Two hand-turned adjusting screws each end in a 20 mm journal that passes out through a 25 mm steel end plate. The plate's hole is 26 mm wide, and its outer 8 mm are open, because the bearing bush stops short. On one screw a handwheel hub of 44 mm diameter follows outside, on the other only a steel retaining washer of 24 mm; both start 4.5 mm from the plate's face. A thrust part is needed in that gap, able to take 5 kN towards the plate while the screw is turned now and then with little grease. Make one design for both ends, 20 pieces a year.

The end with the small retaining washer decides the shape. At 24 mm it would slip into the 26 mm hole, so the thrust part must bridge that hole and bear on the plate round it. An outside diameter of 40 mm gives 7 mm of bearing all round.

At 4 mm thick it leaves 0.5 mm of end play in the gap. Sheared round the 24 mm edge, 5 kN gives about 17 MPa. The bore is 20.4 mm, so it turns freely on the journal.

Steel on steel with little grease would gall, so I choose phosphor bronze. A plain ring can be laser-cut from sheet, and tumbling takes off the burrs on both faces.

The part in build123d (millimetres):

```python
"""Screw washer."""

from build123d import *

WELD_GAP = 0.4  # on the diameter: the bore's clearance on the journal; nothing is welded here
THRUST_T = 4
JOURNAL_D = 20
NUT_D = 40
MIDDLE = [(0, 0)]
CUT = Mode.SUBTRACT


def holes(d, points, z0=-1, z1=100, mode=CUT):
    with Locations(*[(x, y, (z0 + z1) / 2) for x, y in points]):
        Cylinder(d / 2, abs(z1 - z0), mode=mode)


d = NUT_D
bore = JOURNAL_D + WELD_GAP
length = THRUST_T
edge = 0.0

with BuildPart() as piece:
    Cylinder(d / 2, length, align=(Align.CENTER, Align.CENTER, Align.MIN))
    if bore:
        holes(bore, MIDDLE, -1, length + 1)
    if edge:
        chamfer(piece.edges().filter_by(GeomType.CIRCLE), edge)

result = piece.part
```
